A screw clamps a knob to each sliding glass door of a balance. One of these pieces goes on each face of the glass, to keep knob and screw from touching it.

- Glass: 3 mm thick, with a 6 mm hole.
- Screw: 2.2 mm thread, head 4.2 mm across and 1.8 mm high. The head lies on the chamber side and should not stand out noticeably.
- Knob: hollow, with a rim of 14.4 mm inside and 18 mm outside diameter.
- End stop: the inner piece ends the door's travel. On the side doors it meets a post whose face begins 1 mm from the glass. Allow for 10 N.
- Spills are wiped off with water or 70% ethanol.
- The same piece should serve on both faces: 18,000 a year.

Glass cracks where something hard presses on a small spot, above all at the edge of a hole. I mould the disc in HDPE, which is soft enough to bed onto the glass and withstands ethanol.

- **Flange:** 18 mm across, to match the knob's rim and spread the clamping force.
- **Spigot:** 5.6 mm at its root, so it has 0.2 mm of play all round in the hole. It keeps the screw central. Each is 1.3 mm long, so two of them take up 2.6 mm of the 3 mm glass and never meet.
- **Recess:** 4.6 mm wide and 1.8 mm deep, for the screw's head. Below it, 2.5 mm of plastic, spigot included, carries the head.
- **Thickness:** 3 mm. The post begins 1 mm from the glass, so the disc overlaps it by 2 mm, rounded edges included.

On the outer face the recess simply stays empty under the knob.

The part in OpenSCAD (millimetres):

```openscad
// Knob disc. Clamps the glass from each side; its spigot keeps the screw off the hole's edge.

$fn = 96;

KNOB_HOLE = 6;
KNOB_D = 18;
DISC_T = 3;
DISC_SINK = 1.8;

r = KNOB_D / 2;
spigot = KNOB_HOLE / 2 - 0.2;

// A piece of revolution about Z from the (radius, z) corners of its section.
module turned(points) {
    rotate_extrude()
        polygon(points);
}

turned([
    [1.2, -1.3],
    [spigot - 0.1, -1.3],
    [spigot, 0],
    [r, 0],
    [r - 0.05, DISC_T - 0.5],
    [r - 0.5, DISC_T],
    [2.3, DISC_T],
    [2.25, DISC_T - DISC_SINK],
    [1.2, DISC_T - DISC_SINK]
]);
```
